Ninety of these sheets make up the 58.1 mm long core of a servo motor's rotor, so 900,000 are needed a year. The core sits on a 22.025 mm shaft seat with a keyway 3.05 mm wide and 1.2 mm deep, and passes on 12 N m at 3000 rpm. Outside it carries ten poles of arc magnets with an inner radius of 19.6 mm, 3.2 mm thick and 32° wide, in two rows, the rear row turned 3° from the front one. The magnets turn with the core, so its flux stays steady.

Steady flux causes little loss, so plain DC01 of 0.65 mm will do in place of thin electrical sheet. At this number the sheets come from a progressive die, in strip bought with bonding varnish.

The 22 mm bore is 0.025 mm tight on the shaft. A tongue 3 mm wide and 1 mm high enters the keyway: 12 N m is 1.14 kN there, about 33 MPa on the 0.6 mm of flank that its rounded corners leave.

The tongue stands 1.5° off a pole's centre. Half the sheets go on turned over, which shifts their poles by 3°, so one die makes both rows.

The rim is 39.2 mm across. Ten ribs, 3.6° wide and 1.5 mm high, locate the magnets; 36° less 32° and 3.6° leaves 0.2° beside each magnet for glue. Ten 3 mm holes lie on the pole centres, where the ring carries least flux. They save inertia, and two serve as pilots in the die.

CAD program (build123d, mm):

```python
"""Rotor lamination. Its tongue, on +x, stands half the skew off a pole: the rear pack goes on turned over, and that skews the two rows."""

import math
from build123d import *

SHEET, SHEETS = 0.35, 166
STACK = SHEET * SHEETS
POLES = 10
SKEW = 3
CORE_SHEETS = 90  # 0.65 sheet with its varnish
CORE_SHEET = STACK / CORE_SHEETS
CORE_D = 39.2
CORE_BORE = 22
CORE_KEY = (3, 1)
CORE_RIB, CORE_HOLES = (3.6, 1.5), (3, 15.3)  # degrees, height; diameter, radius


def polar(radius, degrees):
    return radius * math.cos(math.radians(degrees)), radius * math.sin(math.radians(degrees))


def profile(corners, plane=Plane.XY):
    """A closed outline through (x, y) or (x, y, radius) corners."""
    with BuildSketch(plane) as outline:
        Polygon(*[corner[:2] for corner in corners], align=None)
        for x, y, *radius in corners:
            if radius:
                fillet(outline.vertices().sort_by_distance((x, y, 0))[0], radius[0])
    return outline.sketch


def rib_corners(root):
    """A rib about +x, from that radius outward; its flanks lie along the magnets', with a glue line between."""
    half, tip = CORE_RIB[0] / 2, CORE_D / 2 + CORE_RIB[1]
    return [polar(root, -half), (*polar(tip, -half), 0.3), (*polar(tip, half), 0.3), polar(root, half)]


with BuildPart() as lamination:
    with BuildSketch():
        Circle(CORE_D / 2)
        # each magnet is bedded between two ribs
        with PolarLocations(0, POLES, SKEW / 2 + 180 / POLES):
            add(profile(rib_corners(CORE_D / 2 - 1)))
        with PolarLocations(CORE_HOLES[1], POLES, SKEW / 2):
            Circle(CORE_HOLES[0] / 2, mode=Mode.SUBTRACT)
        Circle(CORE_BORE / 2, mode=Mode.SUBTRACT)
        with Locations((CORE_BORE / 2, 0)):
            RectangleRounded(2 * CORE_KEY[1], CORE_KEY[0], 0.3)
    extrude(amount=CORE_SHEET)

result = lamination.part
```
